The wire feeder rides on the elbow of a welding robot, tipped 11° down toward the rear. Design the stand between the two.

Below are four insulating posts with level tops, where M5 screws come up from underneath. From the first, their centres (rearward, across) are (0, 0), (120, 0), (0, 76) and (45, 76) mm. Above is the feeder's flat foot, leaning 11°. It is held by M6 screws that must go in from below, at (rearward, across, up):
- (9.6, 48, 52.5) and (62.6, 48, 42.2)
- (55.8, 20, 43.5) and (104.9, 20, 34.0)

An M6 screw, with a nut on each face of the sheet, stands out of the stand's front at (-17.9, 38, 29.3). A rubber plug closes a 26 mm hole in the side next to the first post, at (10.6, -12, 26.3).

The feeder weighs about 6 kg and is swung hard, so allow 200 N in any direction. The air is dusty, with some spatter. Expect 300 a year.

The stand is a wedge, and bent sheet makes one cheaply: a sloping top, a front and two tapering sides, whose feet turn inward on to the posts. I cut it from 2.28 mm DC01, bend it at an inside radius of one thickness and zinc it.

It is 100 mm wide, so each foot, 15 mm of flat, lies on its own row of posts. The front wall keeps most spatter out of the tall end; 5 mm stay open between its lower edge and the level of the posts' tops, and 4 mm at each corner. Rear and underside stay open, so the M6 screws can be put in from below.

Thin sheet holds no useful M5 thread, so the feet have 6.4 mm holes for press-in nuts. The top has four 6.6 mm holes. One foot runs the full length; the other covers only the front 45%, where both posts of its row stand. There is also a 6.6 mm hole in the front and a 26 mm one in a side.

The model, in build123d:

```python
"""Feeder bracket. x runs rearward, y across and z up; the top of the brief's first post is at (-115, -38, 82)."""

import math
from typing import NamedTuple
from build123d import *

FEEDER_AT = (-81, 0, 197)
FEEDER_TILT = 11
FEEDER_FOOT_Z = -66
VALVE_AT = (-14, -70)
WEDGE_T = 2.28
PITCH = {3: 0.5, 4: 0.7, 5: 0.8, 6: 1, 8: 1.25, 10: 1.5, 12: 1.75, 16: 2}
TAP_DRILL = {3: 2.5, 4: 3.3, 5: 4.2, 6: 5, 8: 6.8, 10: 8.5, 12: 10.2, 16: 14}
CLEAR = {3: 3.4, 4: 4.5, 5: 5.5, 6: 6.6, 8: 9, 10: 11, 12: 13}
X, Y, Z = Vector(1, 0, 0), Vector(0, 1, 0), Vector(0, 0, 1)
CUT = Mode.SUBTRACT


def sin(degrees):
    return math.sin(math.radians(degrees))


def cos(degrees):
    return math.cos(math.radians(degrees))


def frame(origin, z, x=None):
    """A place whose z points that way."""
    return Plane(origin, x_dir=x or (Y if abs(Vector(z).X) > 0.99 else X), z_dir=z).location


ORIGIN = Location()
FEEDER = Pos(FEEDER_AT) * Rot(0, FEEDER_TILT, 0)  # the feeder's own frame, tipped down toward the rear


class Holes(NamedTuple):
    """Like holes, each drilled along -z of its place. kind: clear, blind, ream, dowel (blind, reamed), tap (blind) or nut (tapped through)."""
    places: list
    d: float
    depth: float
    kind: str = "clear"
    sink: tuple = (0, 0)  # counterbore: across, deep


def top(z):
    return Pos(0, 0, z)


def under(z):
    return frame((0, 0, z), -Z)


def lathed(points, place=ORIGIN):
    """The solid that a half section of (r, z) sweeps about z."""
    return Solid.revolve(Face(Wire.make_polygon([(r, 0, z) for r, z in points])), 360, Axis.Z).moved(place)


def disc(d, z0, z1, place=ORIGIN):
    return Solid.make_cylinder(d / 2, abs(z1 - z0), Plane(place * top(min(z0, z1))))


def drill(*patterns):
    """Cuts holes; blind ones end in the drill's point."""
    for h in patterns:
        r, wide = h.d / 2, h.sink[0] / 2
        points = [(0, 1), *([(wide, 1), (wide, -h.sink[1]), (r, -h.sink[1])] if wide else [(r, 1)]), (r, -h.depth)]
        if h.kind in ("tap", "dowel"):
            core, deep = (TAP_DRILL[h.d] / 2, h.depth + 2 * PITCH[h.d]) if h.kind == "tap" else (r - (0.05 if h.d <= 13 else 0.25), h.depth + 1)
            points += [(core, -h.depth), (core, -deep), (0, -deep - core * sin(20) / cos(20))]
        elif h.kind == "blind":
            points += [(0, -h.depth - r * sin(20) / cos(20))]
        else:
            points[-1:] = [(r, -h.depth - 0.5), (0, -h.depth - 0.5)]
        add([lathed(points, at) for at in h.places], mode=CUT)


def outline(*corners):
    """A face whose edge runs anticlockwise round circles (u, v, r) like a belt; no r is a corner, a negative one a hollow."""
    c = [(*p, 0)[:3] for p in corners]
    normals = [math.atan2(b[1] - a[1], b[0] - a[0]) - math.acos((a[2] - b[2]) / math.dist(a[:2], b[:2])) for a, b in zip(c, c[1:] + c[:1])]
    on = lambda p, t: Vector(p[0] + p[2] * math.cos(t), p[1] + p[2] * math.sin(t))
    edges = []
    for k, p in enumerate(c):
        t0, t1 = normals[k - 1], normals[k]
        if p[2]:
            sweep = (t1 - t0) % math.tau if p[2] > 0 else -((t0 - t1) % math.tau)
            edges.append(Edge.make_three_point_arc(on(p, t0), on(p, t0 + sweep / 2), on(p, t1)))
        edges.append(Edge.make_line(on(p, t1), on(c[(k + 1) % len(c)], t1)))
    return Face(Wire(edges))


def oblong(width, height, r=0, at=(0, 0)):
    """A rectangle with round corners, or with round ends if r is half its height."""
    u, v = width / 2 - r, height / 2 - r
    return outline(*[(at[0] + a, at[1] + b, r) for a, b in ([(-u, -v), (u, -v), (u, v), (-u, v)] if v else [(-u, 0), (u, 0)])])


def prism(face, z0, z1, place=ORIGIN):
    return Solid.extrude(face.moved(top(z0)), Z * (z1 - z0)).moved(place)


class Panel(NamedTuple):
    """A flat of a bent sheet: outline, cut holes (u, v, d), flaps (from, to, panel), each folded up square on the left of its line, and windows."""
    face: Face
    holes: tuple = ()
    flaps: tuple = ()
    windows: tuple = ()


def fold(panel, t, place=ORIGIN):
    """Adds a panel and its flaps, bent at an inside radius of one thickness."""
    flat = prism(panel.face, 0, t, place)
    cuts = [disc(d, 0, t, place * Pos(u, v)) for u, v, d in panel.holes] + [prism(window, 0, t, place) for window in panel.windows]
    add(flat.cut(*cuts) if cuts else flat)
    for a, b, flap in panel.flaps:
        line, length = place * frame(a, Z, Vector(b) - Vector(a)), math.dist(a, b)
        root = Face(Wire.make_polygon([(0, 0, 0), (length, 0, 0), (length, 0, t), (0, 0, t)]))
        add(Solid.revolve(root, 90, Axis((0, 0, 2 * t), X)).moved(line))
        fold(flap, t, line * frame((0, 2 * t, 2 * t), -Y))


WEDGE_HALF, WEDGE_ENDS, WEDGE_LOW = 50, (-30, 130), 82
WEDGE_PLACE = FEEDER * under(FEEDER_FOOT_Z)
INSULATORS = [(-115, -38), (5, -38), (-115, 38), (-70, 38)]
FEEDER_SCREWS = {"motor": [(35, -18), (85, -18)], "guide": [(-12, 10), (42, 10)], "valve": [(VALVE_AT[0] + u, VALVE_AT[1]) for u in (-16, 16)]}
WEDGE_HOLES = [Holes([Pos(x, y) * under(WEDGE_LOW) for x, y in INSULATORS], 6.4, WEDGE_T),
               Holes([FEEDER * frame((WEDGE_ENDS[0] - 2 * WEDGE_T, 0, -94), -X)], CLEAR[6], WEDGE_T)]


def wedge_panels():
    """Seen from below: the top, its front, and two sides whose feet turn inward."""
    (x0, x1), half, bend = WEDGE_ENDS, WEDGE_HALF - 2 * WEDGE_T, 2 * WEDGE_T
    length = x1 - x0
    front, back = (((FEEDER * Pos(x, 0, FEEDER_FOOT_Z - bend)).position.Z - WEDGE_LOW - bend) / cos(FEEDER_TILT) for x in WEDGE_ENDS)

    def wall(a, b, holes=(), footless=0):
        run = math.hypot(length, front - back) * (1 - footless)
        foot = ((footless * length, a + footless * (b - a)), (length, b), Panel(oblong(run, 15, 0, (run / 2, 7.5))))
        return Panel(outline((0, 0), (length, 0), (length, b), (0, a)), holes, (foot,))
    flaps = (((x0, -half + 1), (x0, half - 1), Panel(oblong(2 * half - 2, front, 0, (half - 1, front / 2)))),
             ((x0, half), (x1, half), wall(front, back, [(*WEDGE_PLUG, 26)])), ((x1, -half), (x0, -half), wall(back, front, footless=0.55)))
    return Panel(oblong(length, 2 * half, 0, ((x0 + x1) / 2, 0)), [(x, -y, CLEAR[6]) for x, y in FEEDER_SCREWS["motor"] + FEEDER_SCREWS["guide"]], flaps)


WEDGE_PLUG = (24, 21)

with BuildPart() as bracket:
    fold(wedge_panels(), WEDGE_T, WEDGE_PLACE)
    drill(*WEDGE_HOLES)

result = bracket.part
```
